A belt pulley at the top of a column carries a lifting head on one side and its counterweight on the other. Its axle stands still, and also takes the pull of a hand brake. Distances run inward from the outer face of the housing's front wall.

- Front wall: 6 mm thick, 20 mm reamed hole, three M4 threads on a 15 mm radius.
- Two 15 mm bore bearings and a spacer, from 36.5 to 68.5 mm. They must slide on. A spring of 16.4 mm bore, from there to 84.5 mm, reaches into the brake disc and holds them against a shoulder of the axle.
- Brake disc, 15.1 mm bore, from 72.5 to 102 mm; it slides along the axle.
- A disc spring of 12.2 mm bore and a washer follow. Then a lever with an M12 thread, 19 mm deep, from 106.4 mm.
- Belt load: 600 N down at 50 mm. The far end has no firm support.
- Brake pull: 1.4 kN along the axle.
- 60 a year.

The axle is a cantilever from the front wall, so it is thickest there. A 20 mm shoulder fits the reamed hole and runs to 36.5 mm, where it stops the first bearing. At the wall's inner face 600 N × 44 mm = 26 N m, about 34 MPa. At the step to 15 mm it is 8 N m, about 24 MPa.

The bearing seat is ground to 14.98 mm, since the inner rings stand still and must slide on. From there it drops to 14.95 mm for the brake disc. A 9.6 mm relief ends the M12 thread; the brake's 1.4 kN makes 19 MPa there. The thread ends at 122 mm, which gives the lever over 15 mm of engagement.

A 42 × 6 mm flange takes three countersunk M4 screws, so their heads lie flush. An 18 mm boss stands in its middle. Stainless 303 turns well and needs no coating on the ground seat.

The model, in CadQuery:

```python
"""Pulley axle. z runs inward, and z = 0 lies in the middle of the belt, 50 mm from the outer face of the front wall."""

import cadquery as cq

CLEAR = {3: 3.4, 4: 4.5, 5: 5.5, 6: 6.6, 8: 9, 12: 13}  # ISO 273
B6302_BORE = 15
LEAD_IN = 0.5
JOURNAL_PLAY = 0.02
DOWN = (0, 0, -1)
TOP_W = 100
PULLEY_FACE = 27
PULLEY_L = 34
PULLEY_LIP = 2
PULLEY_FRONT = -PULLEY_FACE / 2
AXLE_FLANGE_D, AXLE_FLANGE_T, AXLE_BOSS_D, AXLE_BOSS_H, AXLE_SCREW_R = 42, 6, 18, 5, 15
AXLE_SHOULDER_D, AXLE_RELIEF, AXLE_END, AXLE_THREAD_END, LOCK_M = 20, 48, 52, 72, 12
BRAKE_GUIDE_D = 14.95
AXLE_SCREW_M = 4


def stepped(start, *steps, lead=LEAD_IN):
    """The (radius, z) line of a shaft through (diameter, to z) steps, with every outer corner chamfered."""
    line = []
    for k, (d, end) in enumerate(steps):
        edge = [not 0 <= n < len(steps) or d - steps[n][0] > 2 * lead for n in (k - 1, k + 1)]
        line += [(d / 2 - lead, start), (d / 2, start + lead)] if edge[0] else [(d / 2, start)]
        line += [(d / 2, end - lead), (d / 2 - lead, end)] if edge[1] else [(d / 2, end)]
        start = end
    return line


AXLE_FACE, AXLE_SEAT_END = -TOP_W / 2 - AXLE_FLANGE_T, PULLEY_FRONT + PULLEY_L - PULLEY_LIP
AXLE_OUT = stepped(
    AXLE_FACE - AXLE_BOSS_H,
    (AXLE_BOSS_D, AXLE_FACE),
    (AXLE_FLANGE_D, -TOP_W / 2),
    (AXLE_SHOULDER_D - 0.04, PULLEY_FRONT),
    (B6302_BORE - JOURNAL_PLAY, AXLE_SEAT_END),
    (BRAKE_GUIDE_D, AXLE_RELIEF),
    (LOCK_M - 2.4, AXLE_END),
    (LOCK_M, AXLE_THREAD_END),
)

axle = (
    cq.Workplane("XZ")
    .polyline([(0, AXLE_OUT[0][1])] + AXLE_OUT + [(0, AXLE_OUT[-1][1])])
    .close()
    .revolve(360, (0, 0, 0), (0, 1, 0))
)

# countersunk clearance holes in the outer face of the flange
flange_face = cq.Workplane(cq.Plane(origin=(0, 0, AXLE_FACE), xDir=(1, 0, 0), normal=DOWN))
result = (
    axle.copyWorkplane(flange_face)
    .polarArray(AXLE_SCREW_R, 90, 360, 3)
    .cskHole(CLEAR[AXLE_SCREW_M], 2.24 * AXLE_SCREW_M, 90, depth=AXLE_FLANGE_T)
)
```
